Spacer bars for a bag conveyor, 80 a year, four to a machine.

- Three hold the two side strips of a 90° roller curve apart. The strips' facing sides are 740 mm apart, and the bars lie level with the strips' lower edges.
- The rollers' lowest point is 53 above those edges.
- The fourth bar goes between two conveyor legs with the same 740 between them.
- Under the middle of one bar in the curve hangs an electrical box of 3.2 kg. It has two M6 threads in its top, 180 apart, and can only be screwed on from above.
- Dusty hall, no other load of note.

Nothing here is heavily loaded. The box bends its bar with 15.7 N × 280 mm = 4.4 N m, which is about 2 MPa in a 30 x 30 x 2 tube. I choose that section because it welds easily and leaves 23 mm under the rollers.

It is sawn to 739.8, so that it drops in between the sides before welding.

The box's screws need a way through a closed tube. The upper wall has two 12 mm holes that pass the 10 mm heads and the key, and the lower wall has 6.6 mm holes on which the heads seat. Only one bar of the four uses them. I drill all four alike, since one part for 80 a year is simpler to stock than two.

The part in FreeCAD (millimetres):

```python
"""Curve tie. X runs along it from one end, and Z up from the tube's middle, which lies 15 above the strips' lower edges."""

import FreeCAD as App
import Part
from FreeCAD import Vector

BELT_FRAME_W = 740
SCREWS = {3: (0.5, 3.4, 5.5, 2.5), 4: (0.7, 4.5, 7, 3), 5: (0.8, 5.5, 8.5, 4), 6: (1, 6.6, 10, 5), 8: (1.25, 9, 13, 6), 10: (1.5, 11, 16, 8), 12: (1.75, 13.5, 18, 10), 14: (2, 15.5, 21, 12), 16: (2, 17.5, 24, 14), 20: (2.5, 22, 30, 17)}


def row(pitch, count):
    return [(k - (count - 1) / 2) * pitch for k in range(count)]


def rounded_bar(width, height, radius, length):
    bar = Part.makeBox(length, width, height, Vector(0, -width / 2, -height / 2))
    return bar.makeFillet(radius, [e for e in bar.Edges if e.BoundBox.XLength > length / 2])


def sawn(width, height, wall, length):
    outside = rounded_bar(width, height, 2 * wall, length)
    inside = rounded_bar(width - 2 * wall, height - 2 * wall, wall, length)
    return outside.cut(inside)


DRIVE_BOX_SCREWS = row(180, 2)


def make_curve_tie():
    tie = sawn(30, 30, 2, BELT_FRAME_W - 0.2)
    holes = []
    for x in DRIVE_BOX_SCREWS:
        holes.append(Part.makeCylinder(12 / 2, 3, Vector(BELT_FRAME_W / 2 + x, 0, 15), Vector(0, 0, -1)))
        holes.append(Part.makeCylinder(SCREWS[6][1] / 2, 3, Vector(BELT_FRAME_W / 2 + x, 0, -15)))
    return tie.cut(holes)


result = make_curve_tie()
Part.show(result)
```
